- Clamps the bearings on a ball screw's M12 x 1 thread, and must not work loose at 3,000 rpm with frequent reversals.
- Clamping force about 7.5 kN, with up to 4.3 kN on top when the motor stalls.
- It bears on a spacer 16 mm across. A pulley's boss turns 7.85 mm from the spacer's face.
- A fixed ring with a 24 mm bore is fitted round it later. Until then it can be reached from the side.
- The screw is replaceable, so its thread must survive the locking.
- One for each table, 300 a year.

There are 7.85 mm between spacer and pulley. A length of 7 mm uses most of that and leaves 0.85 mm free. About half of the thread's cylinder carries in shear, π x 11.35 x 7 / 2 = 125 mm², so the worst 11.8 kN makes 94 MPa. Free-cutting steel is enough.

The outside is 20 mm, which clears the 24 mm ring by 2 mm. Two flats 17 mm apart take an open spanner while the side is still accessible.

For locking, a cross hole is tapped M3 through both rounded sides. The wall there is 4 mm, so two 4 mm set screws end flush, and brass tips spare the screw's thread. Thread and clamping face are cut in one chucking, so the nut presses squarely.

CAD program (build123d, mm):

```python
"""Locknut."""

from build123d import *

RIGHT = (1, 0, 0)
EDGE = 0.5
FIXED_BORE = 12.0
LOCKNUT_D = 20.0
LOCKNUT_L = 7.0
LOCKNUT_FLATS = 17.0
BELOW, ABOVE = (Align.CENTER, Align.CENTER, Align.MAX), (Align.CENTER, Align.CENTER, Align.MIN)


def facing(way, point):
    return Plane(point, z_dir=way).location


def on(way, points):
    """Places on a face that looks along way."""
    return Locations(*[facing(way, p) for p in points])


def sunk(d, depth):
    Cylinder(d / 2, depth, align=BELOW, mode=Mode.SUBTRACT)


def outline(corners, plane=Plane.XY):
    """A sketch from corners (u, v), or (u, v, radius) where they are rounded."""
    area = sum(a[0] * b[1] - a[1] * b[0] for a, b in zip(corners, corners[1:] + corners[:1]))
    with BuildSketch(plane) as sketch:
        Polygon(*[c[:2] for c in corners[::1 if area > 0 else -1]], align=None)
        for u, v, radius in (c for c in corners if len(c) == 3):
            fillet(sketch.vertices().sort_by_distance((u, v, 0))[0], radius)
    return sketch.sketch


def rectangle(u0, u1, v0, v1):
    return [(u0, v0), (u1, v0), (u1, v1), (u0, v1)]


def turned(profile, mode=Mode.ADD):
    """Revolves corners (diameter, z) about Z."""
    revolve(outline([(d / 2, *rest) for d, *rest in profile], Plane.XZ), Axis.Z, mode=mode)


with BuildPart() as nut:
    turned(rectangle(FIXED_BORE, LOCKNUT_D, 0, LOCKNUT_L))
    chamfer(nut.edges().filter_by(GeomType.CIRCLE).group_by(SortBy.RADIUS)[-1], EDGE)
    Box(2 * LOCKNUT_D, LOCKNUT_FLATS, LOCKNUT_L, align=ABOVE, mode=Mode.INTERSECT)
    with on(RIGHT, [(LOCKNUT_D, 0, LOCKNUT_L / 2)]):
        sunk(3, 2 * LOCKNUT_D)  # two M3

result = nut.part
```
